Three servo wires, each 1.1 mm thick, must follow a plotter's carriage without touching the moving parts below. The support for them starts on an upright outer face, at two M3 screws side by side, 7 mm apart. It ends flat on the carriage, at four M3 threads 16.8 mm apart along the travel and 10.6 mm across. From the first screws, the middle of these four is 36.5 mm higher, 11.5 mm to one side, and between 50 and 382 mm inward as the carriage moves. The support should hold itself up over the whole travel, pull with less than 1 N, and let the wires be replaced. 1,000 a year, used indoors.

A drag chain would need a tray to lie in. A springy strip stands up by itself in an arch, so I use polypropylene, 0.5 mm thick and 17 mm wide, which bears repeated bending. It is about 445 mm long, enough to rise from the upright face and land flat on the carriage at the far stop.

It is laser-cut flat, then set warm to its mid-travel arch. In use it only bends away from that shape. I estimate 0.9 % strain at the stops, against 1.2 % from which it springs back; this is to be tested over many cycles.

The 11.5 mm offset is cut into the outline near the top of the arch, so the strip isn't twisted. The wires are woven through slots of 12 x 4.5 mm, which hold them without ties and leave 6.25 mm of strip on each side, or at least 5.3 mm at the two slots where the outline slants.

CAD program (build123d, mm):

```python
"""Long strip, in its mid-travel arch. x runs inward, y up and z across; the middle of the first two screws, on the upright face, is at (-237, 22, -42.5)."""

import math
from build123d import *

CLEAR = {2: 2.2, 3: 3.4, 4: 4.5, 5: 5.5}
BEAM_L = 450
FOOT_T = 12
MOUNT_Y = 46.5
X_ROD_L = BEAM_L + 2 * FOOT_T
X_ROD_Z = 36
CARRIAGE_X = -14
BUSH_D = 15
Y_ROD_X, Y_ROD_Z = 21, X_ROD_Z + BUSH_D  # the carriage's upper ball bushes lie across its lower ones
Y_BUSH_Y = 31
BELT_Z = (X_ROD_Z + Y_ROD_Z) / 2
CARRIAGE_T = 2
STACK_H = 26
TOP_Z = BELT_Z + STACK_H / 2
TAB_HOLES = (16.8, 10.6)  # M3, along the travel and across, in the carriage's 2 mm sheet; it gives only four threads, which bear 1.9 kN; the strip pulls with 0.3 N at most
STRIP_W = 17
STRIP_T = 0.5
STRIP_R = 2
STRIP_SLOT = (12, 4.5)
STRIP_Z = TOP_Z + CARRIAGE_T + STRIP_T / 2
BACKING_H = 8
BACKING_SCREWS = 7
ANCHOR_Y = 42.5
ANCHOR_Z = 22
LONG_ARCH = [9, (50, 23), 2, (220, -21), 2, (58, -92.5), 2, (70, -55.5), None, (53, 56), None]  # straights, and (radius, degrees)
LONG_DRIFT = (-235, -180)  # between these x it drifts from the anchor's line to the tab's
LONG_SLOTS = (64, 83, 178, 200, 271, 295, 367, 389)
TAB_END = 5
SIDES = (-1, 1)


def walk(start, heading, steps):
    """The legs (run, x, y, heading, length, curvature) of a line. A step is a length, or (radius, degrees to the left)."""
    legs, run, (x, y), way = [], 0, start, math.radians(heading)
    for step in steps:
        length, curve = (step[0] * abs(math.radians(step[1])), math.copysign(1 / step[0], step[1])) if isinstance(step, tuple) else (step, 0)
        legs.append((run, x, y, way, length, curve))
        run += length
        x, y, way = pose(legs[-1:], run)
    return legs


def pose(legs, s):
    """Point and heading at the run s."""
    run, x, y, way, _, curve = next((leg for leg in legs if s <= leg[0] + leg[4]), legs[-1])
    half = curve * (s - run) / 2
    chord = 2 * math.sin(half) / curve if curve else s - run
    return x + chord * math.cos(way + half), y + chord * math.sin(way + half), way + 2 * half


def spot(legs, s, left=0.0):
    x, y, way = pose(legs, s)
    return x - left * math.sin(way), y + left * math.cos(way)


def length_of(legs):
    return legs[-1][0] + legs[-1][4]


def landed(start, heading, steps, end):
    """The same, with the two straights that are None as long as it takes to reach end."""
    legs = walk(start, heading, [step or 0 for step in steps])
    a, b = [leg[3] for leg, step in zip(legs, steps) if step is None]
    dx, dy = (e - p for e, p in zip(end, spot(legs, length_of(legs))))
    lengths = iter([(dx * math.sin(b) - dy * math.cos(b)) / math.sin(b - a), (dy * math.cos(a) - dx * math.sin(a)) / math.sin(b - a)])
    return walk(start, heading, [step or next(lengths) for step in steps])


def beside(legs, left):
    """Edges that run beside the line."""
    three = [([spot(legs, run + length * f, left) for f in (0, 0.5, 1)], curve) for run, _, _, _, length, curve in legs]
    return [Edge.make_three_point_arc(*p) if curve else Edge.make_line(p[0], p[2]) for p, curve in three]


def band(legs, t):
    """The face of thickness t about the line."""
    ends = [Edge.make_line(spot(legs, s, t / 2), spot(legs, s, -t / 2)) for s in (0, length_of(legs))]
    face = Face(Wire(beside(legs, t / 2) + beside(legs, -t / 2) + ends))
    return face if face.normal_at().Z > 0 else -face


TAB_X = -Y_ROD_X + TAB_HOLES[0] / 2  # from the middle of the carriage
LONG_LINE = landed((-(X_ROD_L + STRIP_T) / 2, ANCHOR_Z - BACKING_H / 2), 90, LONG_ARCH, (CARRIAGE_X + TAB_X + TAB_END, STRIP_Z))


def ramp(at, between, first, last):
    return first + (last - first) * min(max((at - between[0]) / (between[1] - between[0]), 0), 1)


def long_strip_across(x):
    """Middle and width of the long strip."""
    return ramp(x, LONG_DRIFT, ANCHOR_Y, Y_BUSH_Y), STRIP_W


BACKING_HOLES = [s * BACKING_SCREWS / 2 for s in SIDES]
LONG_HOLES = [(BACKING_H / 2, ANCHOR_Y + u, CLEAR[3]) for u in BACKING_HOLES] + [
    (length_of(LONG_LINE) - TAB_END - back, Y_BUSH_Y + s * TAB_HOLES[1] / 2, CLEAR[3]) for back in (0, TAB_HOLES[0]) for s in SIDES]
line = LONG_LINE
across = lambda x: (-long_strip_across(x)[0], STRIP_W)
bounds = LONG_DRIFT
holes = [(s, -y, d) for s, y, d in LONG_HOLES]
slots = LONG_SLOTS

def face_at(s, z):
    x, y, way = pose(line, s)
    return Plane((x, y, z), (math.cos(way), math.sin(way), 0), (-math.sin(way), math.cos(way), 0))

reach = [bounds[0] - length_of(line), *bounds, bounds[1] + length_of(line)]
with BuildPart() as part:
    extrude(band(line, STRIP_T), MOUNT_Y + STRIP_W, both=True)
    with BuildSketch(Plane.XZ):
        Polygon(*[(x, across(x)[0] + s * across(x)[1] / 2) for s in SIDES for x in reach[::-s]], align=None)
    extrude(amount=length_of(line), both=True, mode=Mode.INTERSECT)
    fillet(part.edges().filter_by(lambda edge: edge.length < 2 * STRIP_T and math.dist(tuple(edge.center())[:2], spot(line, length_of(line))) < 0.01), STRIP_R)
    for s, z, d in holes:
        with Locations(face_at(s, z)):
            Cylinder(d / 2, 2 * STRIP_T, mode=Mode.SUBTRACT)
    for s in slots:
        with BuildSketch(face_at(s, across(pose(line, s)[0])[0])):
            SlotOverall(*STRIP_SLOT)
        extrude(amount=3 * STRIP_T, both=True, mode=Mode.SUBTRACT)

result = part.part
```
